Connect the plus face of an LR44 cell to a switch pin inside a vibrating toy, without a wire. Datum in mm: the cell's centre, with its axis across the toy.

- Cell: Ø11.6, 5.0 to 5.4 thick, pushed in from below. Its plus face is up to 2.7 from the centre.
- Press on that face with about 1 N, and with at least 0.3 N on the thinnest cell, so that the shaking doesn't break the circuit.
- Seat: a slot in an ABS housing, open at the top, 5.9 wide and 0.25 thick. Its outer wall is 3.9 from the centre, its floor 2.1 below the cell's axis and its top 2.3 above. Toward the cell it is open over the middle 4.5 of its width.
- Pin: 0.6 wide, 9.75 ahead of the axis, from 0.6 to 3.8 above it. Its outer face is 2.8 from the centre plane. The joint is soldered.
- Housing walls on the way to the pin reach 2.3 above the axis.
- Current: 85 mA at most.
- 300,000 pieces a year.

One strip can be spring, anchor and conductor at once. I stamp it in a progressive die from 0.12 mm spring stainless 301, nickel plated for soldering.

Two prongs 1.3 mm wide slide into the slot, and a barb on each bites about 0.15 mm into the plastic. Between them a leaf 1.8 mm wide rises from the bottom bar and leans toward the cell, so a cell coming from below rides up it. The shape shown is with the cell in.

The leaf is about 4.3 mm long and gives 1.9 N/mm. Set 0.6 mm further in when free, it presses with 1.1 N if its root is rigid, and with about 0.9 N as the bar twists. That means 0.9 × 4.3 / 0.0043 = 900 MPa at the root, so the strip must be full hard.

The front prong goes on as an arm 1 mm wide, 2.5 mm above the cell's axis, which clears the walls. It steps in by 1 mm to lie along the pin's outer face.

The part in FreeCAD (millimetres):

```python
"""Contact."""

import math
import FreeCAD as App
import Part
from FreeCAD import Vector

SLIDE_SWITCH_PINS = [[-2.5, 0], [0, 0], [2.5, 0]]  # the pins' places from the switch's middle: along their row, and across it
SLIDE_SWITCH_PIN = 0.6  # pin width
CELL_H = 5.4
STRIP = 0.12
CONTACT_W, CONTACT_L, CONTACT_BAR, PRONG_W = 5.8, 5.6, 1.1, 1.3
BARB_AT, BARB_L, BARB_OUT = 2.2, 1.2, 0.24
LEAF_W, LEAF_ROOT, LEAF_ANGLE, LEAF_TIP_ANGLE, LEAF_TIP, LEAF_R = 1.8, 1.2, 15, 45, 0.6, 0.5
CONTACT_Y = 3.9
ARM_W, JOG_AT, JOG_ANGLE = 1, 4.4, 35  # ahead of the cell's axis the arm steps in to the row of the switch's pins
PLUS_REACH = 10.2
PIN_PITCH = SLIDE_SWITCH_PINS[-1][0]
PIN_FACE = PIN_PITCH + SLIDE_SWITCH_PIN / 2


def slant(step, angle):
    """The straight between two opposed bends of the strip that carries it sideways by step."""
    a = math.radians(angle)
    return (step - (2 * LEAF_R + STRIP) * (1 - math.cos(a))) / math.sin(a)


LEAF_L = slant(CONTACT_Y - STRIP - CELL_H / 2, LEAF_ANGLE)
JOG_L = slant(CONTACT_Y - STRIP - PIN_FACE, JOG_ANGLE)
JOG_END = JOG_AT + (2 * LEAF_R + STRIP) * math.sin(math.radians(JOG_ANGLE)) + JOG_L * math.cos(math.radians(JOG_ANGLE))


def contact_outline(reach):
    """The contact's rim in the flat, without the leaf: x runs up, and the arm along +y to that reach."""
    half, inner, arm = CONTACT_W / 2, CONTACT_W / 2 - PRONG_W, CONTACT_L - ARM_W
    edge = [(0, half - 0.3), (0.6, half), (BARB_AT, half), (BARB_AT + BARB_L, half + BARB_OUT), (BARB_AT + BARB_L + 0.3, half)]
    front = [*edge, (arm, half), (arm, reach), (CONTACT_L, reach), (CONTACT_L, inner), (CONTACT_BAR, inner)]
    rear = [*edge, (CONTACT_L, half), (CONTACT_L, inner), (CONTACT_BAR, inner)]
    return [*front, *((x, -y) for x, y in reversed(rear))]


def along(angle):
    """The direction at that angle from +x toward +z."""
    a = math.radians(angle)
    return Vector(math.cos(a), 0, math.sin(a))


def bent_strip(start, root, angle, length, back, tip, width):
    """A strip along +x, centred on y: flat from start to root, bent up by angle, straight for length, bent back, then the tip."""
    mean = LEAF_R + STRIP / 2
    normal = along(angle + 90)
    knee = Vector(root, 0, STRIP / 2 + mean)  # the bends' centres
    crest = knee - normal * (2 * mean) + along(angle) * length
    sides = []
    for radius_in, radius_out in ((mean + STRIP / 2, mean - STRIP / 2), (mean - STRIP / 2, mean + STRIP / 2)):
        p1, p2, p3 = [knee - along(a + 90) * radius_in for a in (0, angle / 2, angle)]
        p4, p5, p6 = [crest + along(a + 90) * radius_out for a in (angle, angle - back / 2, angle - back)]
        p0 = Vector(start, 0, p1.z)
        p7 = p6 + along(angle - back) * tip
        edges = [
            Part.LineSegment(p0, p1).toShape(),
            Part.Arc(p1, p2, p3).toShape(),
            Part.LineSegment(p3, p4).toShape(),
            Part.Arc(p4, p5, p6).toShape(),
            Part.LineSegment(p6, p7).toShape(),
        ]
        sides.append((edges, p0, p7))
    (lower, lower_start, lower_end), (upper, upper_start, upper_end) = sides
    rim = [
        *lower,
        Part.LineSegment(lower_end, upper_end).toShape(),
        *reversed(upper),
        Part.LineSegment(upper_start, lower_start).toShape(),
    ]
    face = Part.Face(Part.Wire(rim))
    return face.translated(Vector(0, -width / 2, 0)).extrude(Vector(0, width, 0))


def contact(reach):
    """A contact with its arm toward +y; the leaf and the arm's step stand out toward +z."""
    points = [Vector(x, y, 0) for x, y in contact_outline(JOG_AT - 0.2)]
    plate = Part.Face(Part.makePolygon(points + points[:1])).extrude(Vector(0, 0, STRIP))
    leaf = bent_strip(CONTACT_BAR - 0.2, LEAF_ROOT, LEAF_ANGLE, LEAF_L, LEAF_TIP_ANGLE, LEAF_TIP, LEAF_W)
    arm = bent_strip(JOG_AT - 0.4, JOG_AT, JOG_ANGLE, JOG_L, JOG_ANGLE, reach - JOG_END, ARM_W)
    arm.Placement = App.Placement(Vector(CONTACT_L - ARM_W / 2, 0, 0), App.Rotation(Vector(0, 0, 1), 90))
    return plate.fuse(leaf).fuse(arm).removeSplitter()


def make_contact():
    """The plus contact: contact() mirrored, so that its arm runs ahead, toward -y.

    The origin is at its back and lower edge, 3.9 beside the cell's centre and 2.1 below it; x runs up and z toward the cell.
    """
    return contact(PLUS_REACH).mirror(Vector(0, 0, 0), Vector(0, 1, 0))


result = make_contact()
Part.show(result)
```
